Please design the leaf that joins a roof hatch to its hinge pin, at the hatch's left tab. Datum: the pin's axis at the tab's middle, with y toward the fixed cover and z up.

The hatch is a formed ASA skin. Its tab is 30 wide and ends at y = 2.5. The tab's underside lies 4 above the axis at the middle and falls toward the left by 1 in 30, a little more steeply in the last millimetre. Along y it is crowned to a radius of 3800.

The pin is a stainless coiled spring pin, ISO 8750 3 x 50, and sits tight in the 3 mm holes of a fixed knuckle. Unsqueezed it measures 3.15 to 3.3. The knuckle's cheeks stand 30.8 apart, and its web starts at y = 9. The hatch swings up 90°, and other parts stop it there. It weighs about 0.2 kg and hangs on two leaves.

The place is outdoors, in sun and spray. We need 400 a year.

The leaf has to turn freely on a fixed pin and hold a light skin without showing a screw. I print it in ASA, the hatch's own material, so it stands the sun and bonds well to the tab.

It is 30 wide, which leaves 0.4 to each cheek. It reaches from y = −26 to 3.5, which gives the adhesive an area of about 29 × 30. The top follows the tab's slope, and at the pin it lies 0.08 below the skin, which is the room for adhesive. The tab's crown takes up this room toward y = −26, where the leaf just touches the skin.

The bore is 3.5, drilled to size after printing. Between the cheeks the pin can spring out to 3.3, which would bind in a bore of 3.25; here it keeps at least 0.2 of play. With the underside at z = −3.5, 1.75 of wall remains below the bore. The lower nose corner has a radius of 3 and the upper one is bevelled, so the nose stays within 5.2 of the axis as it turns and clears the web at 9. The flat underside lies on the printer's bed. Fine layers of 0.15 suit the shallow slope on top.

The part in FreeCAD (millimetres):

```python
"""Left hinge leaf."""

import math
import FreeCAD as App
import Part
from FreeCAD import Vector

ROOF = [(440, 193, 0), (235, 241, 200), (150, 280, 200), (0, 285, 1000)]  # half of the roof, edge to ridge: x, height, blend radius
TAB_W = 30
HINGE_DROP, HINGE_NOSE, HINGE_PIN = 4, 2.5, 3  # axis below the cover and behind the tab's end


def hinge_slope(hand):
    """All that lies above the cover's underside at a hinge."""
    fall, under = (ROOF[-1][1] - ROOF[-2][1]) / ROOF[-2][0], HINGE_DROP - 0.08
    corners = [(-30, under + 30 * fall), (14, under - 14 * fall), (30, under - 30 * fall - 0.55), (30, 12), (-30, 12)]
    points = [Vector(hand * x, -30, z) for x, z in corners]
    return Part.Face(Part.makePolygon(points + points[:1])).extrude(Vector(0, 60, 0))


hand = -1

x0 = -TAB_W / 2
r = 3
start = Vector(x0, 3.5 - r, -3.5)
middle = Vector(x0, 3.5 - r + r * math.sqrt(0.5), -3.5 + r - r * math.sqrt(0.5))
end = Vector(x0, 3.5, -3.5 + r)
corner = Part.Arc(start, middle, end).toShape()
sides = Part.makePolygon([
    end,
    Vector(x0, 3.5, 2),
    Vector(x0, HINGE_NOSE - 0.5, 6),
    Vector(x0, -26, 6),
    Vector(x0, -26, -3.5),
    start,
])
profile = Part.Face(Part.Wire([corner] + sides.Edges))

leaf = profile.extrude(Vector(TAB_W, 0, 0))
leaf = leaf.cut(hinge_slope(hand))
leaf = leaf.cut(Part.makeCylinder((HINGE_PIN + 0.5) / 2, 2 * TAB_W, Vector(-TAB_W, 0, 0), Vector(1, 0, 0)))  # between the cheeks the pin springs out to 3.3

result = leaf.removeSplitter()
Part.show(result)
```
